Behind a laser cabinet's door we need a carrier for the switchgear. It stands 88 behind the cabinet's front, between a floor and a deck that are 550 apart, and may be welded to both. The doorway in front of it is 450 wide, and some leads must pass round its edges.

Measured from the middle of its foot:

- A mounting rail 370 long lies across at 416 high, with M4 screws at x = ±177. It carries 2 kg of switchgear.
- A circuit board stands on four M3 standoffs, 101 x 61 apart, centred at x = −90, 270 high.
- Twelve leads, 3 to 13 thick, pass between the switchgear and what lies behind, at roughly 150 high.
- Three earth leads end on its front: the mains' at x = 172, 225 high; the terminals' at x = 8, 315 high; the door's at x = −140, 80 high.

All screws must go in from the front. The leads must not chafe. Mains voltage is present, so it must be well earthed. 150 a year.

With 2 kg to carry, thin sheet will do if its ends are stiff. The chassis is a channel of 1.52 DC01: a web 380 wide and 549.9 high, with a 25 flange folded back at top and bottom. The flanges are welded to floor and deck, which bonds it to the frame. The mains' earth core earths both, through an M5 stud welded to the web's front; two more such studs take the terminals' earth and the door's.

At 380 wide it backs the whole rail and leaves at least 35 on each side for leads and edge trim.

The sheet is too thin for threads. Two 5.4 holes take M4 clinch nuts for the rail, and four 4.2 holes take pressed standoffs for the board, so every screw goes in from the front. The leads pass through a round-ended slot of 210 x 50, centred 150 up; its long smooth edge takes a rubber trim. Leads also pass round the web's side edges, where bare cut sheet would chafe them, so both edges get the same trim, 540 long, before the leads are laid. The rail's ends lie only 5 from these edges, so there the trim's front lip is cut away for 30. All openings are laser cut before the two folds.

The part in build123d (millimetres):

```python
"""Chassis."""

import math
from build123d import *

def top(z, x=0, y=0):
    return Plane((x, y, z), (1, 0, 0), (0, 0, 1))


def right(x, y=0, z=0):
    return Plane((x, y, z), (0, 1, 0), (1, 0, 0))


def front(y, x=0, z=0):
    return Plane((x, y, z), (1, 0, 0), (0, -1, 0))


def grid(w, h, x=0, y=0):
    return [(x + i * w / 2, y + j * h / 2) for i, j in ((1, 1), (-1, 1), (-1, -1), (1, -1))]


def hull(*circles):
    """The outline stretched round circles (x, y, r), listed anticlockwise."""
    if len(circles) == 1:
        x, y, r = circles[0]
        return Face(Wire.make_circle(r, top(0, x, y)))
    ways = [math.atan2(b[1] - a[1], b[0] - a[0]) - math.acos((a[2] - b[2]) / math.dist(a[:2], b[:2])) for a, b in zip(circles, circles[1:] + circles[:1])]
    rim = lambda c, way: (c[0] + c[2] * math.cos(way), c[1] + c[2] * math.sin(way))
    edges = []
    for k, c in enumerate(circles):
        middle = ways[k - 1] + (ways[k] - ways[k - 1]) % math.tau / 2
        edges += [Edge.make_three_point_arc(rim(c, ways[k - 1]), rim(c, middle), rim(c, ways[k])), Edge.make_line(rim(c, ways[k]), rim(circles[(k + 1) % len(circles)], ways[k]))]
    return Face(Wire(edges))


def disc(d, x=0, y=0):
    return hull((x, y, d / 2))


def tile(w, h, r, x=0, y=0):
    """A rectangle with round corners."""
    return hull(*dict.fromkeys((*p, r) for p in grid(w - 2 * r, h - 2 * r, x, y)))


def polygon(*corners):
    """Corners (x, y), or (x, y, r) where they are rounded."""
    points, turns = [Vector(*c[:2]) for c in corners], []
    for k, (corner, p) in enumerate(zip(corners, points)):
        if len(corner) == 2:
            turns.append((p, None, p))
            continue
        a, b = (points[k - 1] - p).normalized(), (points[(k + 1) % len(points)] - p).normalized()
        r, half = corner[2], math.radians(a.get_angle(b)) / 2
        turns.append((p + a * r / math.tan(half), p + (a + b).normalized() * (r / math.sin(half) - r), p + b * r / math.tan(half)))
    edges = []
    for (start, middle, end), after in zip(turns, turns[1:] + turns[:1]):
        edges += [Edge.make_three_point_arc(start, middle, end)] if middle is not None else []
        edges += [Edge.make_line(end, after[0])] if (after[0] - end).length > 1e-6 else []
    return Face(Wire(edges))


def raised(plane, sketch, height, mode=Mode.ADD):
    """The sketch extruded out of the plane, or into it by a negative height."""
    extrude(plane * sketch, abs(height), dir=plane.z_dir * math.copysign(1, height), mode=mode)


def sunk(plane, sketch, depth):
    raised(plane, sketch, -depth, Mode.SUBTRACT)


STANDOFF = (4.2, 8)
SILL = 95
DECK_H = 651
SKIN_T, TRAY_T, BEND_R = 1.52, 3.04, 1.6
LOW, HIGH = SILL + TRAY_T, DECK_H - TRAY_T  # the frame stands between the two plates
WINDOW_AT = (142, 514)
CHASSIS_W = 380  # both side edges take rubber trim
CLINCH = {3: (4.2, 6.3, 1.5), 4: (5.4, 7.9, 2)}


def folded(*path):
    """The section of a strip whose outer face follows the path, bending left at each corner."""
    points = [Vector(p) for p in path]
    normals = [Vector(0, 0, 1).cross((b - a).normalized()) for a, b in zip(points, points[1:])]
    inward = [normals[0], *((a + b) / (1 + a.dot(b)) for a, b in zip(normals, normals[1:])), normals[-1]]
    side = lambda depth, r: [(*tuple(p + n * depth)[:2], *[r] * (0 < k < len(points) - 1)) for k, (p, n) in enumerate(zip(points, inward))]
    return polygon(*side(0, BEND_R + SKIN_T), *side(SKIN_T, BEND_R)[::-1])


DIN_Z, INTERLOCK_BOARD, INTERLOCK_AT = WINDOW_AT[1] - LOW, (110, 70), (-90, 270)
DIN_SCREWS_X, CHASSIS_WAY, CHASSIS_WAY_Z = (-177, 177), (210, 50), 150
INTERLOCK_HOLES = grid(INTERLOCK_BOARD[0] - 9, INTERLOCK_BOARD[1] - 9)
EARTH_STUD, EARTH_STUDS_AT = (5, 10), [(172, 225), (8, 315), (-140, 80)]  # M5 weld studs, drawn plain: for the mains' earth, the terminals' and the door's

with BuildPart() as chassis:
    raised(right(-CHASSIS_W / 2), folded((25, HIGH - LOW), (0, HIGH - LOW), (0, 0), (25, 0)), CHASSIS_W)
    for x, z in INTERLOCK_HOLES:
        sunk(front(0), disc(STANDOFF[0], x + INTERLOCK_AT[0], z + INTERLOCK_AT[1]), SKIN_T)
    for x in DIN_SCREWS_X:
        sunk(front(0), disc(CLINCH[4][0], x, DIN_Z), SKIN_T)
    sunk(front(0), tile(*CHASSIS_WAY, CHASSIS_WAY[1] / 2, 0, CHASSIS_WAY_Z), SKIN_T)
    for x, z in EARTH_STUDS_AT:
        raised(front(0), disc(EARTH_STUD[0], x, z), EARTH_STUD[1])

result = chassis.part
```
